Each gauge gets a label with its serial number, calibration date and next due date, and a new one every year when it is recalibrated. The writing needs at least 22 x 16 mm.

It goes on the side of a painted round casing of 39 mm radius. Counting from the casing's underside, a screw boss 9 mm across is centred at 13 mm, and the lowest of a set of shallow grooves starts at 53.7 mm. The label sits between them, directly above the boss. The casing's vertical seams are a quarter turn away on either side, and the label must not bridge them, since the casing is opened for service. Hands and cloths rub over it, at up to 40 °C. New gauges use 4,000 a year.

Polyester film with adhesive bears rubbing and can be written on. At 0.25 mm it bends easily round a 39 mm radius. It is cut flat with a steel-rule die and takes its curve when it is laid on.

The label is 19 mm high and spans 38° of the casing, which is 39 × 0.663 = 26 mm of length. That holds the 22 x 16 mm of writing with a margin all round. Reaching only 19° to each side of the boss, it stays far from the seams.

It is placed with its middle at 43.5 mm, so its top edge ends at 53 mm, just under the lowest groove. The whole back then lies on smooth wall. Corners have a 1.5 mm radius, because square ones catch on a cloth and start to peel.

The model, in FreeCAD:

```python
"""Calibration label, curved as it lies on the casing and centred on +x.

The origin is on the casing's axis at the label's mid-height, 43.5 mm above the casing's underside.
"""

import FreeCAD as App
import Part
from FreeCAD import Vector

HOUSING_R = 39
FILM = 0.25
LABEL_CORNER = 1.5
STICKER_H = 19
STICKER_ANGLE = 38
radius = HOUSING_R
thickness = FILM
height = STICKER_H
angle = STICKER_ANGLE
corner = LABEL_CORNER

origin = Vector(0, 0, 0)
z_axis = Vector(0, 0, 1)

profile = Part.Face(Part.makePolygon([
    Vector(radius, 0, -height / 2),
    Vector(radius, 0, height / 2),
    Vector(radius + thickness, 0, height / 2),
    Vector(radius + thickness, 0, -height / 2),
    Vector(radius, 0, -height / 2),
]))
profile.rotate(origin, z_axis, -angle / 2)
sheet = profile.revolve(origin, z_axis, angle)

if corner:
    # the four short edges through the film
    corner_edges = [e for e in sheet.Edges if e.Length < 2 * thickness]
    sheet = sheet.makeFillet(corner, corner_edges)

result = sheet
Part.show(result)
```
